Heights are from the floor, on the buoy's axis.
- Purpose: at least 3 kg, centred below 40 mm, to keep a drifting buoy upright. It also carries the battery.
- Hull, ABS: inside radius 178.7 mm about height 185, with a flat at 11.5, 100 mm across.
- Keel bolt: shoulder 35.8 mm across, top at 11.5; M20 shank to 38.5; nut 30 mm across flats, 18 mm high, clamping with 20 kN.
- Battery: 150 x 100 mm, 2.05 kg, on a 160 x 110 x 5 mm foam pad whose underside is at 39. A foam frame on the pad, 5 mm wide and 5 mm high, fills the gap round the battery, which must not slide.
- Four posts with M6 x 10 studs at x ±42, y ±62, standing on a face at 48.
- A 500 N tether snatch passes through this part into the hull.
- Room: 230 mm across at height 48, but toward -x only 103 mm from the axis, where the hull is dented inward for a temperature probe.
- Dry hull with dew. 200 a year.

Iron is heavy, cheap and hard enough for the nut: 20 kN on the shoulder's 605 mm² is 33 MPa, which would make lead creep. A sand casting needs only a pattern. It is painted against dew.

The belly has a radius of 176.7 mm, leaving 2 mm for a polyurethane bed. That bed takes up casting and forming errors and spreads the snatch over the hull. The body is 195 mm across, with flat sides 146 mm apart, and 1.5° of draft. It weighs about 3.5 kg.

Only working faces are machined:
- the seat at 11.5, which bears on the steel shoulder;
- the top face at 48, where the posts stand;
- a 21 mm bore and a 48 mm well, with 7 mm of iron under the nut;
- a pocket 9 mm deep that holds pad and frame sideways, and through the frame the battery, its edge chamfered 1 mm;
- four M6 threads, 12 mm deep, with about 7 mm of iron left below the drill.

CAD program (CadQuery, mm):

```python
"""Ballast."""

from math import radians, sqrt, tan
import cadquery as cq

BOTTOM_R = 185
BOWL_WALL = 6.3  # the mean that 15 mm sheet gives in this draw
KEEL_SEAT_Z = 7.5  # flat at the pole
SEAT_T = 4
BALLAST_D, BALLAST_W, BALLAST_TOP = 195, 146, 48
BALLAST_BED = 2  # polyurethane between ballast and bowl
BALLAST_DRAFT = 1.5
BALLAST_SEAT_Z = KEEL_SEAT_Z + SEAT_T
BALLAST_BORE = 21
NUT_WELL_D, NUT_WELL_Z = 48, 18.5
BATTERY = (150, 100, 62)
BATTERY_R = 7
FRAME_W = 5
PAD, PAD_R = (BATTERY[0] + 2 * FRAME_W, BATTERY[1] + 2 * FRAME_W), BATTERY_R + FRAME_W
POCKET_H, POCKET_CHAMFER = 9, 1
POST_X = 42
POST_Y = 62
POST_D, POST_PITCH = 6, 1
POST_THREAD_DEPTH, POST_DRILL_DEPTH = 12, 15
POCKET_Z = BALLAST_TOP - POCKET_H
POSTS = [(x, y) for x in (-POST_X, POST_X) for y in (-POST_Y, POST_Y)]


def ballast_blank(stock=0):
    """The ballast as cast, with stock on the seat and the top face."""
    under_r, rim, seat_z = BOTTOM_R - BOWL_WALL - BALLAST_BED, BALLAST_D / 2, BALLAST_SEAT_Z - stock
    seat_r = sqrt(under_r ** 2 - (BOTTOM_R - seat_z) ** 2)
    belly_r = (seat_r + rim) / 2
    belly = (belly_r, BOTTOM_R - sqrt(under_r ** 2 - belly_r ** 2))
    shoulder = (rim, BOTTOM_R - sqrt(under_r ** 2 - rim ** 2))
    top, draft = BALLAST_TOP + stock, tan(radians(BALLAST_DRAFT))
    low, high = (BALLAST_W / 2 + (z - BALLAST_TOP) * draft for z in (0, top))
    flats = (
        cq.Workplane("YZ")
        .polyline([(-low, 0), (low, 0), (high, top), (-high, top)])
        .close()
        .extrude(BALLAST_D, both=True)
    )
    return (
        cq.Workplane("XZ")
        .moveTo(0, seat_z)
        .lineTo(seat_r, seat_z)
        .threePointArc(belly, shoulder)
        .lineTo(rim + (top - shoulder[1]) * draft, top)
        .lineTo(0, top)
        .close()
        .revolve(360, (0, 0, 0), (0, 1, 0))
        .intersect(flats)
    )


pocket = (
    cq.Workplane("XY", origin=(0, 0, POCKET_Z))
    .box(*PAD, POCKET_H, centered=(True, True, False))
    .edges("|Z")
    .fillet(PAD_R)
)
pocket_rim = cq.selectors.BoxSelector(
    (-PAD[0] / 2 - 1, -PAD[1] / 2 - 1, BALLAST_TOP - 0.5),
    (PAD[0] / 2 + 1, PAD[1] / 2 + 1, BALLAST_TOP + 0.5),
)

ballast = (
    ballast_blank()
    .cut(pocket)
    .faces(">Z")
    .edges(pocket_rim)
    .chamfer(POCKET_CHAMFER)
    .copyWorkplane(cq.Workplane("XY", origin=(0, 0, POCKET_Z)))
    .pushPoints([(0, 0)])
    .cboreHole(BALLAST_BORE, NUT_WELL_D, POCKET_Z - NUT_WELL_Z)
    .copyWorkplane(cq.Workplane("XY", origin=(0, 0, BALLAST_TOP)))
    .pushPoints(POSTS)
    .hole(POST_D, POST_THREAD_DEPTH)
    .pushPoints(POSTS)
    .hole(POST_D - POST_PITCH, POST_DRILL_DEPTH)
)

result = ballast
```
